Design the pad that a clamping screw presses on the work. It has to lie flat on faces that are not square to the screw, tilting at least 15 degrees each way, and stand still while the screw turns.

All sizes run from the centre of the ball on the screw's end. The ball is 12 mm, with a flat 6 mm tip toward the work. Behind it the neck is 8 mm thick, narrowest 5.1 mm from the centre. The pad must stay on when the clamp is open.

When the screw is drawn back, the pad must come to rest flat on the boss behind it, which is 30 mm across. The boss has a mouth 20 mm wide at its face, narrowing to 15 mm at a depth of 9 mm, and a 14.2 mm bore beyond.

The thrust is 7.5 kN, on timber blocks or steel. The pad enters 40 mm gaps. Quantity: 20,000 a year, for damp workshops.

A socket closed round the ball gives both the tilt and the hold. It is 12.2 mm across and its lip closes 3 mm behind the ball's centre, to an opening of about 10.6 mm. The 12 mm ball cannot slip out, and the pad tilts 17 degrees before the lip meets the neck.

The lip has to be bent over the ball, so the steel must be soft: C10C, cold-headed from wire with the socket open, then zinc plated. The lip is closed at assembly and only keeps the pad on. Thrust goes through the socket's floor, which is 4.9 mm thick.

The flange is 30 mm across, which suits the gap and the boss. Inside its rounded edge the flat face is 28 mm, so the work sees 7,500 / 616, about 12 MPa; timber needs its blocks.

Behind the 3.5 mm flange the body narrows from 18 to 13 mm. It enters the boss's mouth, and the flange comes to rest flat.

The model, in CadQuery:

```python
"""Swivel pad. With its lip closed. Origin: the middle of the socket, which opens toward +Z."""

import cadquery as cq

BALL_D = 12
PAD_D = 30
PAD_H = 14
FLANGE_T = 3.5
FLANGE_EDGE = 1
CONE_D = 18
LIP_D = 13
LIP_AT = 3  # the lip closes this far behind the middle of the ball
SOCKET_D = BALL_D + 0.2
PAD_FACE = LIP_AT - PAD_H

back = PAD_FACE + FLANGE_T
pad = (
    cq.Workplane("XZ")
    .polyline([
        (0, PAD_FACE),
        (PAD_D / 2, PAD_FACE),
        (PAD_D / 2, back),
        (CONE_D / 2, back),
        (LIP_D / 2, LIP_AT),
        (0, LIP_AT),
    ])
    .close()
    .revolve(360, (0, 0, 0), (0, 1, 0))
    .edges("%CIRCLE and (not >Z)")
    .fillet(FLANGE_EDGE)
    .cut(cq.Workplane("XY").sphere(SOCKET_D / 2))
)

result = pad
```
